- Raises a satellite receiver above a mower's cover and keeps rain out of the opening below. 2,000 a year.
- Datum: the lift motor's axis on the cover's flat top; y aft, z up.
- Cover: opening x ±29, y -16 to 96; a foam strip squeezed to 1 mm; holes for 4.2 mm screws from below at (±40, 32) and (±40, 97).
- Lift motor: 25 across, top at z 49.5.
- Trim round the foot, up to z 22: opening x ±50.8, y -18.8 to 110.8, corner radii 50 fore and 21 aft.
- Receiver: board 76 square, underside at z 54, centre (0, 54), holes 32 each way; its 4 mm lead drops at (0, 42) through a bush for a 16 mm hole.
- Lid over the receiver: inside x ±58, y -30.5 to 126.5, widening to x ±62 from y 15.5 to 111.5; bosses for 2.9 mm screws at z 44.5, at (±48, -20) and (±48, 117).
- Sun; 110 g receiver.

The load is small and the sun strong, so this is an ASA moulding with walls of about 2.5 mm: a hollow drum with a floor on top.

The drum fits the trim's opening with 0.4 mm to spare. Its foot ends at z 1, while the four screw bosses reach the cover, so tightening the screws squeezes the foam by the right amount and no more.

The floor's top is at z 44.5, lower than the motor's. A dome lets the motor through, with 2 mm above it and about 0.8 mm around it at the top. The dome ends level with the receiver's posts, just ahead of the board.

The floor reaches beyond the drum as a flange that fills the lid's inside to 0.3 mm. The lid's screws pass it outside the drum and are driven from below, so none shows on top. A raised seat holds the lead's bush.

Six ribs ring the drum above the trim; they need two slides in the mould, one to each side.

The part in CadQuery (millimetres):

```python
"""Turret. y runs aft and z up, as in the brief, but the brief's datum lies at (0, -236, 238) here."""

import math
import cadquery as cq

BLADE_Y = -186
SKIN = 2.5
RIB = 2
PIN_DRAFT = 0.6
BOSS_LONG = 14.5
GASKET_GAP = 1
BOSS = 8.4
PILOT = 3.5
SMALL_BOSS, SMALL_PILOT, SMALL_CLEAR = 6.4, 2.4, 3.2  # for 2.9 thread-forming screws
SIDES = (1, -1)


def oblong(x, y0, y1, r):
    return [(x, y1, r), (x, y0, r)]


def paired(*spots):
    return [(side * x, y) for x, y in spots for side in SIDES]


TRIM_ARCH = (-154, 260, 990)
TURRET_PLAN, TURRET_Z, TURRET_RIBS, TURRET_PITCH = [(52, -124, 22), (52, -256, 51)], 238, 8, 3.6
TURRET_SCREWS = paired((40, -139), (40, -204))
MODULE_PLAN = oblong(60.5, -269, -107, 17)
MODULE_Z = 280
SIDE_PLATE = oblong(64.5, -223, -122, 4)
MODULE_SCREWS = paired((48, -256), (48, -119))
RECEIVER_Y, RECEIVER_Z, RECEIVER_HOLES = -182, 292, paired((32, -32), (32, 32))
RECEIVER_LEAD, LEAD_HOLE, HAT_D = (0, RECEIVER_Y - 12), 16, 31
SCREW_Y = -50


def lean(length, degrees):
    return length * math.tan(math.radians(degrees))


def contour(corners, inset=0.0, z=0.0):
    """The symmetric outline with these aft and fore corners (x, y, radius), moved inward by inset."""
    (x, y1, r1), (_, y0, r0) = corners
    x, y1, y0 = x - inset, y1 - inset, y0 + inset
    r1, r0 = r1 - inset, r0 - inset
    return (
        cq.Workplane("XY", origin=(0, 0, z))
        .moveTo(r1 - x, y1)
        .lineTo(x - r1, y1)
        .tangentArcPoint((r1, -r1))
        .lineTo(x, y0 + r0)
        .tangentArcPoint((-r0, -r0))
        .lineTo(r0 - x, y0)
        .tangentArcPoint((-r0, r0))
        .lineTo(-x, y1 - r1)
        .tangentArcPoint((r1, r1))
        .close()
    )


def prism(corners, z0, z1, inset=0.0):
    return contour(corners, inset, z0).extrude(z1 - z0)


def stack(corners, *levels):
    """The outline drawn straight through levels of (inset, z)."""
    wires = [contour(corners, inset, z).val() for inset, z in levels]
    return cq.Workplane(obj=cq.Solid.makeLoft(wires, True))


def pegs(spots, d, z0, z1, draft=0.0):
    """Round pegs or holes, d across at z0, narrowing toward z1 by the draft."""
    long = abs(z1 - z0)
    start, way = cq.Vector(0, 0, z0), cq.Vector(0, 0, math.copysign(1, z1 - z0))
    if draft:
        peg = cq.Solid.makeCone(d / 2, d / 2 - lean(long, draft), long, start, way)
    else:
        peg = cq.Solid.makeCylinder(d / 2, long, start, way)
    return cq.Workplane("XY").pushPoints(spots).eachpoint(lambda loc: peg.moved(loc))


def arch(crown, inset=0.0):
    """What lies under a roof that is curved along y; crown: its highest y, z and its radius."""
    y, z, radius = crown
    return cq.Workplane("YZ", origin=(-260, y, z - radius)).circle(radius - inset).extrude(520)


def arch_z(crown, y):
    return crown[1] - crown[2] + math.sqrt(crown[2] ** 2 - (y - crown[0]) ** 2)


def module_floor(z0, z1, inset):
    return prism(MODULE_PLAN, z0, z1, inset).union(prism(SIDE_PLATE, z0, z1, inset))


def turret_room(inset):
    z0, z1 = TURRET_Z - 1, MODULE_Z + SKIN - inset
    return stack(TURRET_PLAN, (1.4 + inset, z0), (1.4 + inset + lean(z1 - z0, 0.6), z1))


def turret_hat(inset=0.0):
    """The dome in the turret's floor that the lift motor stands in."""
    foot = MODULE_Z - 1 if inset else MODULE_Z + 1
    return pegs([(0, BLADE_Y + SCREW_Y)], HAT_D - 1.8 * inset, RECEIVER_Z - inset, foot, -1)


def turret_flanks():
    """What lies under the turret's flange, which rises a little toward each side."""
    rise = MODULE_Z + lean(100, PIN_DRAFT)
    return (
        cq.Workplane("XZ", origin=(0, -80, 0))
        .polyline([(-100, TURRET_Z), (100, TURRET_Z), (100, rise), (0, MODULE_Z), (-100, rise)])
        .close()
        .extrude(220)
    )


def rib(z):
    return stack(TURRET_PLAN, (2, z - 1.5), (0, z - 0.4), (0, z + 0.4), (2, z + 1.5))


floor = MODULE_Z + SKIN
posts = [(x, RECEIVER_Y + y) for x, y in RECEIVER_HOLES]
levels = [MODULE_Z - 2 - k * TURRET_PITCH for k in range(TURRET_RIBS)]

turret = prism(TURRET_PLAN, TURRET_Z + GASKET_GAP, MODULE_Z + 1, 1.6)
for z in levels:
    if z > arch_z(TRIM_ARCH, -256) + 2:
        turret = turret.union(rib(z).cut(arch(TRIM_ARCH, -0.3)))

turret = (
    turret
    .union(module_floor(MODULE_Z - 1, floor, SKIN + 0.3).cut(turret_flanks()))
    .union(turret_hat())
    .cut(turret_room(SKIN))
    .cut(turret_hat(SKIN))
    .union(pegs(TURRET_SCREWS, BOSS - 0.4, TURRET_Z, MODULE_Z + 1, -0.5))
    .union(pegs(posts, SMALL_BOSS, RECEIVER_Z, MODULE_Z + 1, -1))
    .union(pegs([RECEIVER_LEAD], LEAD_HOLE + 4, floor + 3, MODULE_Z + 1, -1))  # seat of the lead's bush
    .cut(pegs(TURRET_SCREWS, PILOT, TURRET_Z, TURRET_Z + BOSS_LONG, PIN_DRAFT))
    .cut(pegs(TURRET_SCREWS, 5, floor, TURRET_Z + BOSS_LONG + RIB, 1))
    .cut(pegs(posts, SMALL_PILOT, RECEIVER_Z, floor, PIN_DRAFT))
    .cut(pegs([RECEIVER_LEAD], LEAD_HOLE, floor + 3, MODULE_Z, -PIN_DRAFT))
    .cut(pegs(MODULE_SCREWS, SMALL_CLEAR, MODULE_Z, floor))
)

result = turret
```
